A small gold-coloured padlock needs a back plate that also guides and stops its key. Its inner face meets the case at z 0 (z forward; x right, y up from the body's centre; mm).

- Outline: 26 round with R3.9 ears at (±7.8, 12.8); at most 1.6 deep behind z 0.
- Case studs, 2 across and 1.64 long, at (4.8, 10.3) and on R10 at 0°, 230°, 310°. They are upset from behind, and must end below the back.
- Pivot tail, 1.3 across, at (−8, 12.8), spun over from behind.
- Hollow key at (0, −3.7): 3 barrel, 1.7 bore, 3 deep, with a 0.2 chamfer at its mouth. Its end rests at z 0.5. The case's keyhole, 3.33 at its narrowest, guides the barrel too and shares the sideways load.
- Key bit: 1.6 thick, 2 long, reach 3.5. It enters pointing down and turns only anticlockwise, 240°, to a stop that takes 0.3 N m.
- Bolt, back face at z 1.2, kept level within 0.2: bar x 0–7, y 7–9; tail x −8.3–0, y 3.9–5.7; foot near (−2, −2.4); slides 2.1 left against a spring, 3 across, round the tail from x −7 to 0.
- 100,000 a year.

Plate, key post, key stop and bolt supports come out of one die if they all rise from the inner face, so this is a zinc die casting, gold plated. The plate is 1.4 mm thick.

A 0.5 mm pad sets the key's depth. The post on it is 1.4 mm at the root and 2.2 mm high, which leaves 0.3 mm of play in the bore; its root is filleted.

The stop is an arc-shaped lug, 1.85 to 3.3 mm from the key's axis and 2.4 mm high. One end meets the bit at 240°, the other bars it from turning clockwise out of line with the slot. At 0.3 N m the lug takes 0.3 / 0.002575 = 117 N.

Three rails, 1.025 mm high, stop 0.175 mm short of the bolt's bar, tail and leg.

The stud holes are 2.15 mm, countersunk 0.9 mm deep from behind. They act as the die for the studs' heads, which end 0.2 mm below the back and overlap 0.275 mm a side.

The part in CadQuery (millimetres):

```python
"""Cover. Its back is at z 0 here; its inner face, the brief's z 0, is at z 1.4."""

from math import cos, radians, sin, sqrt, tan
import cadquery as cq

BODY_R = 13
EAR_X, EAR_Y, EAR_R, FLANK_R, CROTCH_R = 7.8, 12.8, 3.9, 50, 0.3
BODY_T, PLATE_T, WALL = 6.2, 1.4, 1.2  # body; cover and front wall; side wall and ribs
OUT_DRAFT = 1.5
IN_DRAFT = 2
PIN_DRAFT = 1
CORNER_R = 0.4
EDGE_R, SMALL_R = 0.4, 0.2
SEAM_Z = PLATE_T
CEILING_Z = BODY_T - PLATE_T
COVER_RIM_Z = SEAM_Z - 0.2
KEY_Y = -3.7
DOME_X = 8
POST_D, POST_H, POST_TIP = 1.4, 2.2, 0.3
PAD_R, PAD_Z = 5, SEAM_Z + 0.5  # stops the key with its bit level with the bolt
PIVOT = (-DOME_X, EAR_Y)
GAP, PLAY = 0.2, 0.35  # room for the scatter of one process, and of two together
BARREL_D = 3
BIT_R = 3.5
KEY_T = 1.6
BOLT_T = 1
BAR_Y0, BAR_Y1 = 7, 9
LEG_X0 = 0
RAMP_ANGLE = 55
TANG_W = 1.8
KEY_OPEN = 180 + RAMP_ANGLE + 5
LUG_R0, LUG_R1, LUG_H = BARREL_D / 2 + PLAY, 3.3, 2.4
SPRING_L = 7
SPRING_X, SPRING_Y = LEG_X0 - SPRING_L, 4.8
RAILS = [(3.4, (BAR_Y0 + BAR_Y1) / 2, BAR_Y1 - BAR_Y0), (SPRING_X - WALL / 2, SPRING_Y, TANG_W)]  # x, y, width of the bolt there
FOOT_RAIL, FOOT_RAIL_L = (-1, 0.9), 3.6
RAIL_H = (CEILING_Z - SEAM_Z - BOLT_T - PLAY) / 2
RIVET_TAIL_D = 1.3
STUD_D = 2
TAIL_Z, TAIL_PLAY, LIP, FLARE_H = 0.2, 0.15, 0.15, 0.6  # tips below the back face; play in the cover; the rivet's flare: overlap and depth
STUD_HEAD_D, STUD_HOLE_D, SINK_H = 2.7, STUD_D + TAIL_PLAY, 0.9  # a stud's upset head; its hole in the cover, and the countersink's depth
STUD_R = 10
STUD_ANGLES = (0, 230, 310)
EAR_STUD = (4.8, 10.3)
STUDS = [EAR_STUD, *((STUD_R * cos(radians(a)), STUD_R * sin(radians(a))) for a in STUD_ANGLES)]


def blend(radius, side, inset):
    """Start, middle and end of the hollow arc from the body to the right ear, on one side of the ear."""
    ear = cq.Vector(EAR_X, EAR_Y)
    to_body, to_ear, way = BODY_R + radius, EAR_R + radius, ear.normalized()
    along = (to_body**2 - to_ear**2 + ear.Length**2) / (2 * ear.Length)
    across = side * sqrt(to_body**2 - along**2)
    centre = way * along + cq.Vector(way.y, -way.x) * across
    low = centre * ((BODY_R - inset) / to_body)
    high = ear + (centre - ear) * ((EAR_R - inset) / to_ear)
    middle = centre + ((low + high) * 0.5 - centre).normalized() * (radius + inset)
    return [(p.x, p.y) for p in (low, middle, high)]


def outline(z, inset):
    """The round body with two ears, whose flanks blend into it; drawn at a level, inset for the draft."""
    ear = cq.Vector(EAR_X, EAR_Y)
    tip = ear + ear.normalized() * (EAR_R - inset)
    flank = blend(FLANK_R, 1, inset)
    crotch = blend(CROTCH_R, -1, inset)
    right = [*flank, (tip.x, tip.y), *reversed(crotch)]
    left = [(-x, y) for x, y in reversed(right)]
    points = [*right, (0, BODY_R - inset), *left, (0, inset - BODY_R), right[0]]
    plan = cq.Workplane("XY", origin=(0, 0, z)).moveTo(*points[0])
    for middle, end in zip(points[1::2], points[2::2]):
        plan = plan.threePointArc(middle, end)
    return plan.close().val()


def rail(x, y, length, width):
    """A rail for the bolt, with rounded corners and drafted sides."""
    return (
        cq.Workplane("XY", origin=(x, y, SEAM_Z))
        .sketch()
        .rect(length, width)
        .vertices()
        .fillet(CORNER_R)
        .finalize()
        .extrude(RAIL_H, taper=IN_DRAFT)
    )


def lug(inset):
    """The key's stop: an arc round the barrel, between the bit's open and home places."""
    open_x = KEY_T / 2 + inset
    home_x = -KEY_T / 2 - GAP - inset
    open_mid, home_mid = (open_x + BIT_R) / 2, (home_x - BIT_R) / 2
    a = radians(KEY_OPEN)
    return (
        cq.Sketch()
        .circle(LUG_R1 - inset)
        .circle(LUG_R0 + inset, mode="s")
        .push([cq.Location(cq.Vector(open_mid * cos(a), open_mid * sin(a), 0), cq.Vector(0, 0, 1), KEY_OPEN)])
        .rect(BIT_R - open_x, 2 * BIT_R, mode="i")
        .reset()
        .push([(home_mid, 0)])
        .rect(BIT_R + home_x, 2 * BIT_R, mode="i")
        .reset()
        .vertices()
        .fillet(SMALL_R - inset)
        .reset()
    )


def tail_hole(d):
    """The countersunk hole for the rivet's tail in the cover."""
    r = (d + TAIL_PLAY) / 2
    bore = cq.Solid.makeCone(r + SEAM_Z * tan(radians(PIN_DRAFT)), r, SEAM_Z)
    flare = cq.Solid.makeCone(r + LIP + (LIP + TAIL_PLAY) * TAIL_Z / FLARE_H, r - TAIL_PLAY, TAIL_Z + FLARE_H)
    return cq.Workplane(obj=bore).union(cq.Workplane(obj=flare))


def stud_hole():
    """The hole for a stud in the cover: a deep countersink that is the die for its head, and a lead-in."""
    r, lead_z = STUD_HOLE_D / 2, SEAM_Z - SMALL_R
    mouth_r = r + (STUD_HEAD_D / 2 - r) * SINK_H / (SINK_H - TAIL_Z)
    throat_r = r - (lead_z - SINK_H) * tan(radians(PIN_DRAFT))
    return (
        cq.Workplane("XZ")
        .polyline([(0, 0), (mouth_r, 0), (r, SINK_H), (throat_r, lead_z), (r + SMALL_R, SEAM_Z), (0, SEAM_Z)])
        .close()
        .revolve(360, (0, 0, 0), (0, 1, 0))
    )


plate = cq.Solid.makeLoft(
    [
        outline(0, COVER_RIM_Z * tan(radians(OUT_DRAFT))),
        outline(COVER_RIM_Z, 0),
        outline(SEAM_Z, SEAM_Z - COVER_RIM_Z),  # bevel at the seam
    ],
    True,
)
cover = cq.Workplane(obj=plate).faces("<Z").edges().fillet(EDGE_R)

# key post
post = (
    cq.Workplane("XZ", origin=(0, KEY_Y, 0))
    .polyline(
        [
            (0, SEAM_Z),
            (PAD_R, SEAM_Z),
            (PAD_R - (PAD_Z - SEAM_Z), PAD_Z),
            (POST_D / 2, PAD_Z),
            (POST_D / 2 - POST_H * tan(radians(OUT_DRAFT)), PAD_Z + POST_H),
            (0, PAD_Z + POST_H),
        ]
    )
    .close()
    .revolve(360, (0, 0, 0), (0, 1, 0))
)
post = post.faces(">Z").edges().chamfer(POST_TIP)
post = (
    post.edges()
    .filter(lambda e: e.geomType() == "CIRCLE" and abs(e.radius() - POST_D / 2) < 1e-6)
    .fillet(SMALL_R)
)
cover = cover.union(post)

stop = (
    cq.Workplane("XY", origin=(0, KEY_Y, PAD_Z))
    .placeSketch(lug(0), lug(LUG_H * tan(radians(IN_DRAFT))).moved(cq.Location(cq.Vector(0, 0, LUG_H))))
    .loft(ruled=True)
)
cover = cover.union(stop)

# Rails across the bolt's bar, tail and foot; the tail's rail completes the spring's seat.
for x, y, width in RAILS:
    cover = cover.union(rail(x, y, WALL, width - GAP))
cover = cover.union(rail(*FOOT_RAIL, FOOT_RAIL_L, WALL))

for x, y in STUDS:
    cover = cover.cut(stud_hole().translate((x, y, 0)))
cover = cover.cut(tail_hole(RIVET_TAIL_D).translate((*PIVOT, 0)))

result = cover
```
